Carry a servomotor's rotor core and bring its torque out to the machine, with all stations measured rearward from the mounting flange's face. The machine needs a plain end 24 k6 from −50 to 0 mm with an M8 centre thread; behind it come a 30.3 mm hole in the end shield, a 30 × 62 × 16 mm bearing from 9 to 25 mm, and the core with its end plates, bored 38 mm, from 28.5 to 222.5 mm and fitted from the rear, while a separate journal with a 25.03 mm spigot, 40 mm long, is shrunk in up to 241.5 mm. Torque peaks at 105 N m, a belt pulls with 1000 N at −25 mm, the rear joint passes 48 N m, and 5000 are made a year.

The 24 mm end is the weakest section. 105 N m gives 39 MPa in torsion and the belt 1000 × 25 / 1357 = 18 MPa in bending, together about 70 MPa. C45 bar carries that without heat treatment, and the shaft is turned from it.

Diameters rise from both ends toward a 44 mm collar at 26 to 28.5 mm. The bearing comes on from the front, over a 29.8 mm relief, and stops on a 37 mm shoulder. The core comes on from the rear, over 37 mm, onto a knurled seat of 38.04 mm, and stops on the collar.

The 25 mm socket is 41 mm deep, so the journal seats on its shoulder and not on the bottom. It keeps 6 mm of wall. Output end, bearing seat and socket are ground in one holding, since any error between them would make the rotor run out.

CAD program (OpenSCAD, mm):

```openscad
// Shaft.

$fn = 96;
eps = 0.01;

PITCH = 1.25;  // M8
LEAD = 0.5;  // lead-in chamfers
HOUSING_AT = 48;
RING_AT = 209;
FRONT_BEARING = [30, 62, 16];  // 6206: bore, outside, width
FRONT_BEARING_AT = 9;
REGISTER_L = 5.5;
STOP_L = 4;
HOUSING_END = RING_AT + REGISTER_L - HOUSING_AT;
STACK_L = 170;
STACK_END = HOUSING_AT + HOUSING_END - STOP_L;
STACK_AT = STACK_END - STACK_L;
CORE_BORE = 38;
CORE_PRESS = 0.04;
BALANCE_T = 12;
POLE_FACE_AT = 257;
BRAKE_GAP = 0.3;
ARMATURE_T = 8;
SPRING_T = 0.8;
SPRING_PRELOAD = 0.4;
HUB_FLANGE_T = 5.5;
ARMATURE_AT = POLE_FACE_AT - BRAKE_GAP - ARMATURE_T;
HUB_REST = HUB_FLANGE_T + SPRING_PRELOAD + SPRING_T;
HUB_AT = ARMATURE_AT - HUB_REST;
SHIM = [30.1, 42, 0.5];
SHAFT_D = 24;
SHAFT_L = 50;
SHAFT_THREAD = 19;
CENTRE_D = 11;
CENTRE_DEPTH = 9.5;
COLLAR_SHAFT_D = 44;
COLLAR_SHAFT_L = 2.5;
SHOULDER_D = 37;
RELIEF = 0.2;
BEARING_PRESS = 0.012;
JOURNAL_D = 25;
JOURNAL_L = 40;
JOINT_AT = HUB_AT - SHIM[2];

function slope(length, angle) = length * tan(angle);

// A tapered pin, d across at z = 0 and pointing down, here to cut the centre's countersink.
module core_pin(d, length, draft = 1.5) {
    rotate_extrude()
        polygon([
            [0, eps], [d / 2, eps], [d / 2, 0],
            [d / 2 - slope(length, draft), -length], [0, -length]
        ]);
}

// A tapped hole down from z = 0, drilled some pitches deeper and ending in the drill's point.
module tapped(d, thread, spare = 3) {
    core = (d - PITCH) / 2;
    deep = thread + spare * PITCH;
    rotate_extrude()
        polygon([
            [0, eps], [d / 2, eps], [d / 2, -thread],
            [core, -thread], [core, -deep], [0, -deep - slope(core, 20)]
        ]);
}

BALANCE_AT = STACK_AT - BALANCE_T;
BALANCE_END = STACK_END + BALANCE_T;
FRONT_SHOULDER_AT = FRONT_BEARING_AT + FRONT_BEARING[2];
SHAFT_STEPS = [  // diameter, station at which it ends
    [SHAFT_D, 0],
    [FRONT_BEARING[0] - RELIEF, FRONT_BEARING_AT - 1],
    [FRONT_BEARING[0] + BEARING_PRESS, FRONT_SHOULDER_AT],
    [SHOULDER_D, BALANCE_AT - COLLAR_SHAFT_L],
    [COLLAR_SHAFT_D, BALANCE_AT],
    [CORE_BORE + CORE_PRESS, BALANCE_END],
    [SHOULDER_D, JOINT_AT]
];
JOURNAL_AT = JOINT_AT - JOURNAL_L;
JOURNAL_SEAT = [
    [JOURNAL_D / 2 + LEAD, JOINT_AT],
    [JOURNAL_D / 2, JOINT_AT - LEAD],
    [JOURNAL_D / 2, JOURNAL_AT - 1]
];

// Radius and station from the front to the rear, each step with its lead-in.
function shaft_outline(start, steps) =
    let (
        radii = [0, for (s = steps) s[0] / 2, 0],
        stations = [start, for (s = steps) s[1]]
    )
    [
        for (i = [0 : len(stations) - 1])
            let (
                z = stations[i],
                low = min(radii[i], radii[i + 1]),
                high = max(radii[i], radii[i + 1]),
                shoulder = high - low > 2 * LEAD ? [[high - LEAD, z]] : []
            )
            each (radii[i + 1] > radii[i]
                ? [[low, z], each shoulder, [high, z + LEAD]]
                : [[high, z - LEAD], each shoulder, [low, z]])
    ];

difference() {
    rotate_extrude()
        polygon(shaft_outline(-SHAFT_L, SHAFT_STEPS));

    rotate_extrude()
        polygon([
            [0, JOINT_AT + eps],
            [JOURNAL_D / 2 + LEAD, JOINT_AT + eps],
            each JOURNAL_SEAT,
            [0, JOURNAL_AT - 1]
        ]);

    translate([0, 0, -SHAFT_L])
        rotate([180, 0, 0]) {
            tapped(8, SHAFT_THREAD);
            core_pin(CENTRE_D, CENTRE_DEPTH, 30);
        }
}
```
